A model tank of 7 kg runs on two tracks of 98 identical links. This is the link.

- Joined by steel pins of 1.45 mm, pitch 7.75 mm under pull. Each pin is fixed in one link by a knurl 1.6 mm across and 2.5 mm long (1 mm on one pin of each track) under its head, and turns in the next.
- Track width 46 mm.
- Driven by two toothed rings, 13.5 to 16.1 mm either side of the track's middle. Their tooth gaps are round, of 2.02 mm radius about the pin axes.
- Rubber-tyred wheels run on the inside. The free lanes for guiding lie 4.4 to 7.6 mm either side of the middle.
- Neighbours fold at least 25° toward the wheels and 10° away.
- Pull up to 137 N; lawns, gravel and dust, without grease.
- 588,000 a year.

At this number the link has to leave the die nearly finished, so it is a zinc die casting, painted black. The die parts through the pin axes, and slides from both sides core the holes.

Five knuckles hold the link's own pin in a 1.5 mm hole, which the knurl grips. Four more, with 0.2 mm of side play, turn on the next pin in a 1.65 mm hole. That hole sits at 7.66 mm, so the play pulls out to the right pitch.

Knuckles of 1.8 mm radius leave 0.22 mm in the tooth gaps. Windows from 13 to 16.6 mm give each toothed ring 0.5 mm on either side. Two tapered horns, 2 mm thick at the foot, stand 6 mm from the middle with 0.6 mm on each side.

Strength doesn't set the walls: the necks of the turning knuckles, 18.4 × 1.3 mm in all, see 137 / 24 = 6 MPa, or some 23 MPa with bending. A tread bar runs from edge to edge, 3.2 mm below the pin.

The model, in CadQuery:

```python
"""Track link. Its own pin lies on the y axis and the next one at x = PITCH; +z faces the wheels."""

import cadquery as cq

SIDES = -1, 1
PITCH = 7.75
TRACK_W = 46
KNUCKLE_R, TREAD_H, TREAD_W, PLATE_T, KNUCKLE_GAP = 1.8, 3.2, 2.8, 1.3, 0.2
KNUCKLE_STEPS = 4, 11, 17, 20  # where the knuckles change from one link to the next
WINDOW = 13, 16.6
LINK_RIBS, TREAD_NOTCHES, EDGE_EYE = (0, 6.5, 12.4, 18.5), (0, 14), (2.6, 1.6)
HORN_Y, HORN_H, HORN_L, HORN_T = 6, 6.5, 3.4, 2
PIN_HOLE = 1.5
PIN_D = 1.45
HINGE_HOLE = 1.65  # where the next pin turns
HINGE_X = PITCH - (HINGE_HOLE - PIN_D) / 2 + 0.01  # a link is cast short by the play, which the pull takes up


def across(profile, start, end):
    """A solid with an (x, z) profile, from one y to another."""
    return cq.Workplane("XZ", origin=(0, start, 0)).polyline(profile).close().extrude(start - end)


KNUCKLE_ROOM = KNUCKLE_R + KNUCKLE_GAP
HINGE_BAYS = [(s * (a + b) / 2, b - a) for s in SIDES for a, b in (KNUCKLE_STEPS[:2], KNUCKLE_STEPS[2:])]  # middle and width


def hinge_bays():
    """Room for the knuckles of the link before; the tread bar runs on under them."""
    bays = cq.Workplane("XY")
    for y, width in HINGE_BAYS:
        bay = (
            cq.Workplane("XZ", origin=(0, y, 0))
            .moveTo(-3, -KNUCKLE_ROOM)
            .lineTo(0, -KNUCKLE_ROOM)
            .tangentArcPoint((KNUCKLE_ROOM, 0), relative=False)
            .lineTo(KNUCKLE_ROOM, 2)
            .lineTo(-3, 2)
            .close()
            .extrude(width / 2, both=True)
        )
        bays = bays.union(bay)
    return bays


def pin_ways(reach=TRACK_W / 2):
    """Both pin holes, which the die's slides core from the sides."""
    return (
        cq.Workplane("XZ")
        .circle(PIN_HOLE / 2)
        .moveTo(HINGE_X, 0)
        .circle(HINGE_HOLE / 2)
        .extrude(reach, both=True)
    )


edge, far, foot = TRACK_W / 2, PITCH - KNUCKLE_ROOM, TREAD_W / 2

# knuckle and tread bar, from edge to edge
link = (
    cq.Workplane("XZ")
    .circle(KNUCKLE_R)
    .extrude(edge, both=True)
    .union(across([(-KNUCKLE_R, 0), (-foot, -TREAD_H), (foot, -TREAD_H), (KNUCKLE_R, 0)], -edge, edge))
)

for start, end, inset in (0, WINDOW[0], 0), (WINDOW[1], edge - 0.3, 2):  # plate and wing, each gusseted to the bar
    link = link.union(across([(0, 0), (far, 0), (far, PLATE_T), (0, PLATE_T)], start, end))
    link = link.union(across([(0, 0), (foot, -TREAD_H), (3.3, -0.7), (3.4, 0)], start, end - inset))

link = link.cut(
    cq.Workplane("XY", origin=(PITCH / 2, KNUCKLE_STEPS[3] + 0.3 + EDGE_EYE[1] / 2, PLATE_T))
    .rect(*EDGE_EYE)
    .extrude(-TREAD_H - PLATE_T)
)

for y in LINK_RIBS:
    link = link.union(across([(2.4, 0), (2.4, -1.7), (5.2, -0.9), (5.6, 0)], max(y - 0.5, 0), y + 0.5))

for y, width in HINGE_BAYS[2:]:  # the knuckles that turn on the next pin
    link = link.union(
        cq.Workplane("XZ", origin=(PITCH, y, 0))
        .circle(KNUCKLE_R)
        .extrude(width / 2 - KNUCKLE_GAP, both=True)
        .moveTo(-KNUCKLE_ROOM, 0)
        .rect(KNUCKLE_ROOM, PLATE_T, centered=False)
        .extrude(width / 2 - KNUCKLE_GAP, both=True)
    )

horn = (
    cq.Workplane("XY", origin=(PITCH / 2, HORN_Y, PLATE_T))
    .rect(HORN_L, HORN_T)
    .workplane(offset=HORN_H - PLATE_T)
    .rect(HORN_L * 0.5, HORN_T * 0.5)
    .loft()
)
link = link.union(horn)
link = link.union(link.mirror("XZ"))

# notches between the tread's four pads
notches = (
    cq.Workplane("XY", origin=(0, 0, -TREAD_H))
    .pushPoints({(0, s * y) for s in SIDES for y in TREAD_NOTCHES})
    .box(2 * TREAD_W, 3, 0.4, centered=(True, True, False))
)

result = link.cut(notches).cut(hinge_bays()).cut(pin_ways())
```
